Design the flexible gear of a strain wave reducer, 3,000 a year. Heights run from its mounting face.
- It's clamped at its outside between a cover and a bearing ring whose faces are 3.6 mm apart, in a 141.95 mm bore that centres it by a light press fit. Twelve M5 and four M4 screws pass through on 132 mm, the M4 15 degrees from an M5.
- An 80 mm ball bearing, 12 mm wide and centred at 32.6 mm, springs it oval by 0.4 mm each way on the radius. It enters from the far end.
- It meshes with a fixed-form internal gear: 202 teeth, module 0.4, 20 degree involute, profile shift 3.02 modules, tips at 82.7 mm and roots at 84 mm, from 24.6 to 41.6 mm. The ratio must be 100 or 101.
- A ring of 85 mm bore and 110 mm outside begins at 4.8 mm; don't touch it.
- Torque is 333 Nm at peak, with 4.2 billion bends in its life, in grease.

A difference of two teeth gives the ratio, so this gear has 200. It must bend easily yet carry 333 Nm, which leads to a hat: a stiff 3.6 mm flange, a 0.3 mm diaphragm and a 0.4 mm barrel. Shear where the diaphragm leaves the bend is 333,000/(2π × 42.4² × 0.3) = 98 MPa. Bending is estimated at 200 MPa against the 360 that 42CrMo4 endures at 36 HRC; a fatigue test must confirm it. Radii of 2 and 2.4 mm join barrel and diaphragm.

The wall is 0.7 mm under the teeth in the plane of the balls. Because the barrel cones as it flexes, tips are crowned from 82.6 through 83 to 82.8 mm, and the flanks taper towards the open end.

The blank is forged near to the hat. Its inside is finished while the wall is still thick; a mandrel then supports it while the outside is turned and the teeth are hobbed.

The part in CadQuery (millimetres):

```python
"""Flexspline. The wave generator springs its toothed rim oval; it is drawn round, as it is cut. Its mounting face lies at z = 12."""

from math import acos, cos, pi, radians, sin, tan
import cadquery as cq

COVER_Z = 7  # outer face of the large cover
FLANGE_Z = COVER_Z + 5  # flexspline flange
RING_Z = FLANGE_Z + 3.6  # outer ring
RING_TOP = RING_Z + 23
SPLINE_Z = RING_TOP + 1  # circular spline
SPLINE_TOP = SPLINE_Z + 14
RING_D = 142
RING_FIT_D = RING_D - 0.02
EDGE = 0.3
LEAD = 0.5
CLEAR = {3: 3.4, 4: 4.5, 5: 5.5}
OUTER_CIRCLE = 132
OUTER_BOLTS, OUTER_SCREWS = (OUTER_CIRCLE, 12, 0), (OUTER_CIRCLE, 4, 45)
MODULE, FLEX_TEETH, PRESSURE_ANGLE = 0.4, 200, 20
FLEX_SHIFT = 3
FLEX_TIP_D, CROWN_W, INNER_TIP_D, OPEN_TIP_D = 83, 3.2, 82.6, 82.8
CROWN_FALL, CROWN_BOW = 0.032, 0.0014  # shift lost a mm, and a mm squared, from the plane of the balls toward the open end
ROOT_ROUND = 0.1
FLEX_BORE, FLEX_BEND, FLANGE_BORE = 80, 2, 116
FLEX_WALL, DIAPHRAGM = 0.4, 0.3  # the wave bends them to 200 MPa; at 36 HRC the steel endures 360
FLEX_TOP = SPLINE_TOP - 1
TEETH_Z, TEETH_RAMP = 37, 2
FLEX_BEARING = (60, FLEX_BORE, 12, 7, 23)
CAM_Z = 38.6
BALLS_Z = CAM_Z + FLEX_BEARING[2] / 2
BARREL_D = FLEX_BORE + 2 * FLEX_WALL
FLEXSPLINE = [
    (FLANGE_BORE, FLANGE_Z, EDGE), (RING_FIT_D, FLANGE_Z, LEAD), (RING_FIT_D, RING_Z, EDGE),
    (BARREL_D, RING_Z, -FLEX_BEND), (BARREL_D, TEETH_Z - TEETH_RAMP, 0), (INNER_TIP_D, TEETH_Z, 0),
    (FLEX_TIP_D, BALLS_Z - CROWN_W / 2, 0), (FLEX_TIP_D, BALLS_Z + CROWN_W / 2, 0), (OPEN_TIP_D, FLEX_TOP, LEAD),
    (FLEX_BORE, FLEX_TOP, EDGE), (FLEX_BORE, RING_Z - DIAPHRAGM, -FLEX_BEND - FLEX_WALL), (FLANGE_BORE, RING_Z - DIAPHRAGM, -1.5)]


def half_section(corners):
    """The outline of a turned piece, with its chamfers and radii."""
    points = [cq.Vector(d / 2, 0, z) for d, z, _ in corners]
    face = cq.Face.makeFromWires(cq.Wire.makePolygon(points, close=True))
    for point, (_, _, edge) in zip(points, corners):
        corner = min(face.Vertices(), key=lambda v: (v.Center() - point).Length)
        if edge > 0:
            face = face.chamfer2D(edge, [corner])
        elif edge < 0:
            face = face.fillet2D(-edge, [corner])
    return face.outerWire()


def polar(radius, angle):
    return radius * cos(angle), radius * sin(angle)


def flank(teeth, shift, diameters):
    """Radius and angle of points on one flank of an involute tooth that is centred on +x."""
    angle = radians(PRESSURE_ANGLE)
    base, at_pitch = MODULE * teeth * cos(angle), (pi / 2 + 2 * shift * tan(angle)) / teeth
    half = lambda roll: at_pitch + tan(angle) - angle - tan(roll) + roll
    return [(d / 2, half(acos(base / d))) for d in diameters]


def crown(z):
    """The flexspline's profile shift at that level."""
    return FLEX_SHIFT - CROWN_FALL * (z - BALLS_Z) - CROWN_BOW * (z - BALLS_Z) ** 2


gap = cq.Workplane("XY")
for level in (TEETH_Z - TEETH_RAMP, BALLS_Z, 2 * BALLS_Z - TEETH_Z + TEETH_RAMP):
    root_d, over_d = MODULE * (FLEX_TEETH + 2 * crown(level) - 2.5), FLEX_TIP_D + 0.1
    side = flank(FLEX_TEETH, crown(level), (over_d, (root_d + over_d) / 2, root_d + 2 * ROOT_ROUND))
    near = [polar(r, a) for r, a in side]
    far = [polar(r, 2 * pi / FLEX_TEETH - a) for r, a in reversed(side)]
    gap = (
        gap.copyWorkplane(cq.Workplane("XY", origin=(0, 0, level)))
        .moveTo(*near[0])
        .threePointArc(near[1], near[2])
        .threePointArc(polar(root_d / 2, pi / FLEX_TEETH), far[0])
        .threePointArc(far[1], far[2])
        .close()
    )
gap = gap.loft().val()
gaps = cq.Workplane("XY").polarArray(0, 0, 360, FLEX_TEETH).eachpoint(lambda loc: gap.moved(loc))

flexspline = (
    cq.Workplane("XZ")
    .add(half_section(FLEXSPLINE))
    .toPending()
    .revolve(360, (0, 0, 0), (0, 1, 0))
    .copyWorkplane(cq.Workplane("XY", origin=(0, 0, RING_Z)))
)
for (circle, count, first), size in ((OUTER_BOLTS, 5), (OUTER_SCREWS, 4)):
    flexspline = flexspline.polarArray(circle / 2, first, 360, count).hole(CLEAR[size])

result = flexspline.cut(gaps)
```
